- Left foot of a 1.25 kg walking robot, which at times stands on it alone.
- Datum: floor under the ankle; x outward, y back, z up, mm. The other ankle is at x = -62.
- Ankle servo: its flat rear face lies at y = 52.1, with M2 bolts at x = 13 and 30, z = 9.3 and 32.7. Between its rounded bolt ears are gaps 12.8 long, above and below.
- The servo's front lugs have their undersides at z = 7.2, at x = 13 and 30, y = 16.6 to 23.4.
- A screw with a 4 mm head, on the ankle axis, is driven from below.
- The ankle rolls up to 25 degrees each way, also while the shin leans forward by up to 20. Rolled fully, the shin's lower edge dips to z = 3.4 at x = -16.4 when it does not lean, and to z = 2.3 at x = -15.9 when it leans 20 degrees. It then also reaches z = 5.4 at x = -17.3, y = -13.5 and, rolled the other way, z = 3.95 at x = 12.8.
- Length: at most 120. Load: 12.3 N on any edge, and 0.78 N m from the servo.
- Smooth floors, frequent falls; 5,000 a year.

The foot must be wide enough to balance on, yet clear of its neighbour. I let it reach 19 mm inward, which leaves 24 mm between the feet, and 41 outward. The flat underside runs from 43 mm ahead of the ankle to about 48 behind; toe and heel are bevelled beyond that.

The servo bolts to a heel wall 2.5 mm thick, braced by two gussets. Two keys between its ears take the torque, and two rests carry its front lugs, so the wall does not bend alone. The wall has five spare holes.

The deck is 4 mm thick inside a raised rim. A well with a 2 mm floor clears the dipping shin by about 1 mm while the shin does not lean, and a 13 x 5.2 mm slot lets the screwdriver through. When the shin leans 20 degrees at full roll, only 0.3 mm is left over the well's floor, and the shin would meet a full-height rim in front of the well by 0.1 mm and a flat outer deck by 0.05 mm. So the rim is lowered to z = 4.5 as far forward as y = -16, not just to the well's end at -13.5, and the outer deck has a hollow 0.5 mm deep from x = 10 to 16 and y = -8 to 3. The shin then clears the foot by about 0.3 mm or more at that lean, with the full 25 degrees of roll. Across slot, well and hollow, all three left out of the width, weight on the toe gives 12.3 x 43 / (30 x 4² / 6) = 6.6 MPa. That leaves ABS a wide margin for hard steps.

It is moulded, with a slide for the wall's face and holes.

The part in build123d (millimetres):

```python
"""Left sole."""

import math
from build123d import *

DRAFT = 0.6  # least draft of moulded walls, degrees
SIDES = (1, -1)  # left, right
CUT = Mode.SUBTRACT
LEAD_IN = 0.3  # chamfer on the ends of the keys
M2_HOLE = 2.2
CASE_R = 10.6
TOP = 17.0
BOTTOM = -20.5
EAR_X, EAR_Y, EAR_R = (13.0, 30.0), 11.7, 2.1
EARS = [(x, s * EAR_Y) for x in EAR_X for s in SIDES]
RIB_Y = 12.4
KEY_HIGH, KEY_PLAY = 1.4, 0.02  # what a module is bolted to has two keys that lie between its ears
SHORT_REACH = 14.6
ANKLE_Z = 21.0
MOUNT_Y = SHORT_REACH + TOP - BOTTOM  # front face of the heel wall, on which the servo bears
SOLE_INNER, SOLE_OUTER, TOE_Y, SOLE_TOP, SOLE_EDGE, SOLE_DECK, SOLE_RIM = -19.0, 41.0, -48.0, 5.5, 4.5, 4.0, 2.5
ANKLE_WELL, ANKLE_WELL_FLOOR = (SOLE_INNER + 0.4, -7.5, -13.5, 10.5), 2.0  # room for the shin when the ankle rolls inward
RIM_DIP_Y = -16.0  # front end of the lowered inner rim, clear of a shin that also leans forward
OUTER_HOLLOW, OUTER_HOLLOW_DEEP = (10.0, 16.0, -8.0, 3.0), 0.5  # room for the leaning shin when the ankle rolls outward
HEEL_WALL, HEEL_TOP, GUSSET, GUSSET_TOP = 2.5, 36.5, 2.0, 16.0
SPARE_HOLES = {1: (-14.0, -8.0, 2.0, 36.0), -1: (-8.0,)}  # x of the heel wall's free holes, in the upper and the lower row of bolts
REST_Y, REST_WIDE, REST_TOP = (17.5, 26.0), 2.4, ANKLE_Z - EAR_Y - EAR_R  # the foot module's front lugs stand on two rests
DRIVER_SLOT = (13.0, 5.2)  # under the ankle's cross screw


def discs(centres, d):
    with BuildSketch() as sketch:
        with Locations(*centres):
            Circle(d / 2)
    return sketch.sketch


def outline(*corners):
    """A polygon through (x, y) or (x, y, corner radius), with its face up."""
    if sum(a[0] * b[1] - a[1] * b[0] for a, b in zip(corners, corners[1:] + corners[:1])) < 0:
        corners = corners[::-1]
    with BuildSketch() as sketch:
        Polygon(*(c[:2] for c in corners), align=None)
        for x, y, radius in (c for c in corners if len(c) > 2 and c[2]):
            fillet(sketch.vertices().sort_by_distance((x, y, 0))[0], radius)
    return sketch.sketch


def pad(x0, x1, y0, y1, radius=0.0):
    return outline((x0, y0, radius), (x1, y0, radius), (x1, y1, radius), (x0, y1, radius))


def stadium(x0, x1, radius):
    with BuildSketch() as sketch:
        with Locations(((x0 + x1) / 2, 0)):
            SlotOverall(x1 - x0, 2 * radius)
    return sketch.sketch


def tapered(sketch, z0, z1, draft=DRAFT, plane=Plane.XY):
    """The sketch extruded from z0 to z1 of a plane, narrowing on its way."""
    solids = []
    for face in sketch.faces():
        solid = Solid.extrude(face, (0, 0, z1 - z0))
        if draft:
            walls = [f for f in solid.faces() if abs(f.normal_at().Z) < 0.5]
            solid = solid.draft(walls, Plane.XY, math.copysign(draft, z1 - z0))
        solids.append(solid.moved(plane.location * Pos(0, 0, z0)))
    return solids


def boss(sketch, z0, z1, draft=DRAFT, plane=Plane.XY, mode=Mode.ADD):
    add(tapered(sketch, z0, z1, draft, plane), mode=mode)


def pocket(sketch, z0, z1, draft=DRAFT, plane=Plane.XY):
    add(tapered(sketch, z0, z1, draft, plane), mode=CUT)


def pilot(sketch, z0, z1, plane=Plane.XY):
    """A short straight boss with a chamfered end."""
    shoulder = z1 - math.copysign(LEAD_IN, z1 - z0)
    boss(sketch, z0, shoulder, 0, plane)
    boss(sketch, shoulder, z1, 45, plane)


def rim_at(part, z):
    """The outer edges of the flat face at that height."""
    return [e for f in part.faces().filter_by(Plane.XY) if abs(f.center().Z - z) < 1e-3 for e in f.outer_wire().edges()]


ALONG_X = Plane.YZ  # sketch axes y, z


def module_keys(place, span=(-RIB_Y, RIB_Y)):
    """The two keys for a module that stands there; they lie along its flanks, from ear to ear. span: the y of their outer faces."""
    for y in span:
        pilot(pad(EAR_X[0] + EAR_R + KEY_PLAY, EAR_X[1] - EAR_R - KEY_PLAY, math.copysign(CASE_R, y), y), BOTTOM, BOTTOM + KEY_HIGH, Plane(place))


HEEL_HOLES = [*((x, ANKLE_Z + y) for x, y in EARS), *((x, ANKLE_Z + s * EAR_Y) for s, row in SPARE_HOLES.items() for x in row)]  # x, z
HEEL_Y = MOUNT_Y + HEEL_WALL

plan = outline((SOLE_INNER, TOE_Y, 5), (SOLE_OUTER, TOE_Y, 5), (SOLE_OUTER, HEEL_Y, 1), (SOLE_INNER, HEEL_Y, 1))
with BuildPart() as sole:
    boss(plan, SOLE_EDGE, 0, 1.5)
    pocket(outline((TOE_Y - 1, -1), (TOE_Y - 1, 3.6), (TOE_Y + 6.5, -1)), SOLE_INNER - 1, SOLE_OUTER + 1, 0, ALONG_X)
    pocket(outline((HEEL_Y + 1, -1), (HEEL_Y + 1, SOLE_EDGE + 0.6), (HEEL_Y - 4, 0, 7), (HEEL_Y - 12, 0), (HEEL_Y - 12, -1)), SOLE_INNER - 1, SOLE_OUTER + 1, 0, ALONG_X)
    boss(plan, SOLE_EDGE, SOLE_TOP, 0)
    fillet(rim_at(sole, SOLE_TOP), 0.8)
    # heel wall, square to the sole where the foot module bears on it, and its two gussets
    with BuildPart() as heel:
        boss(pad(SOLE_INNER, SOLE_OUTER, MOUNT_Y - 14, HEEL_Y, 1), SOLE_EDGE, HEEL_TOP)
        pocket(outline((MOUNT_Y - 15, SOLE_EDGE), (MOUNT_Y - 15, HEEL_TOP), (MOUNT_Y, HEEL_TOP), (MOUNT_Y, GUSSET_TOP), (MOUNT_Y - 3, 8, 9), (MOUNT_Y - 13, SOLE_EDGE)), SOLE_INNER, SOLE_OUTER, 0, ALONG_X)
        pocket(outline((SOLE_INNER + GUSSET, HEEL_TOP), (SOLE_INNER + SOLE_RIM, SOLE_EDGE), (SOLE_OUTER - SOLE_RIM, SOLE_EDGE), (SOLE_OUTER - GUSSET, HEEL_TOP)), 15 - MOUNT_Y, -MOUNT_Y, 0, Plane.XZ)
    pocket(discs(HEEL_HOLES, M2_HOLE), -MOUNT_Y, -HEEL_Y, 0, Plane.XZ)
    # the deck lies inside a raised edge
    left, right, toe, back = SOLE_INNER + SOLE_RIM, SOLE_OUTER - SOLE_RIM, TOE_Y + SOLE_RIM, MOUNT_Y - 3
    pocket(outline((left, toe, 2.5), (right, toe, 2.5), (right, back), (left, back)), SOLE_TOP, SOLE_DECK, 3)
    pocket(pad(*ANKLE_WELL, 3), SOLE_EDGE, ANKLE_WELL_FLOOR, 40)
    pocket(pad(SOLE_INNER - 1, ANKLE_WELL[1], RIM_DIP_Y, ANKLE_WELL[3]), SOLE_TOP, SOLE_EDGE, 0)
    pocket(pad(*OUTER_HOLLOW, 1), SOLE_DECK, SOLE_DECK - OUTER_HOLLOW_DEEP)
    # the foot module's seat, and the way to the ankle's screw
    module_keys(Plane.XZ.location * Pos(0, ANKLE_Z, -SHORT_REACH - TOP), (SOLE_EDGE - ANKLE_Z, RIB_Y))
    for x in EAR_X:
        boss(pad(x - REST_WIDE / 2, x + REST_WIDE / 2, *REST_Y, 0.5), SOLE_DECK, REST_TOP)
    pocket(stadium(-DRIVER_SLOT[0] / 2, DRIVER_SLOT[0] / 2, DRIVER_SLOT[1] / 2), SOLE_DECK, 0)

result = sole.part
```
